On a small crankshaft, something has to keep a caged roller set from creeping off its eccentric and give the next bearing a flat face to sit on. That's this washer.

From the journal's axis: the journal is 15.01 mm in diameter. The eccentric is 26 mm across and 1.25 mm off centre. The cage round it runs from 14.3 to 16.7 mm in radius about the eccentric's own centre. On the washer's other side sits a tapered bearing cone, with a back face 25.6 mm across. The shaft turns at 600 r/min inside a fixed 34.98 mm bore. Up to 2 mm of length is free between eccentric and cone.

The clamping load is 0.5 to 0.8 kN at rest and about 2 kN at the peak, in grease, and thickness errors upset the bearing's preload. We use 24,000 a year.

The cage rubs on this face, so it must be hard, and the cone needs it parallel. At 24,000 a year a blanking tool pays. The washer is stamped from hardened spring steel strip, 1.5 mm thick, and both faces are ground to leave 1.4 mm.

The outside diameter lies between two limits. On the side of the throw, the cage's inner edge swings out to 14.3 + 1.25 = 15.55 mm, and the washer must reach past that. The bore round it ends at 17.49 mm. At 33 mm across, the washer overlaps the cage by 0.95 mm there and clears the bore by 0.99.

The 15.2 mm hole drops over the journal with about 0.1 mm all round. The washer is clamped by its faces, so it needs no closer fit.

The model, in FreeCAD:

```python
"""Thrust washer."""

import FreeCAD as App
import Part
from FreeCAD import Vector

washer_d, washer_bore, washer_t = 33, 15.2, 1.4
outside = washer_d
bore = washer_bore
thickness = washer_t

ring = Part.makeCylinder(outside / 2, thickness)
ring = ring.cut(Part.makeCylinder(bore / 2, thickness))

result = ring
Part.show(result)
```
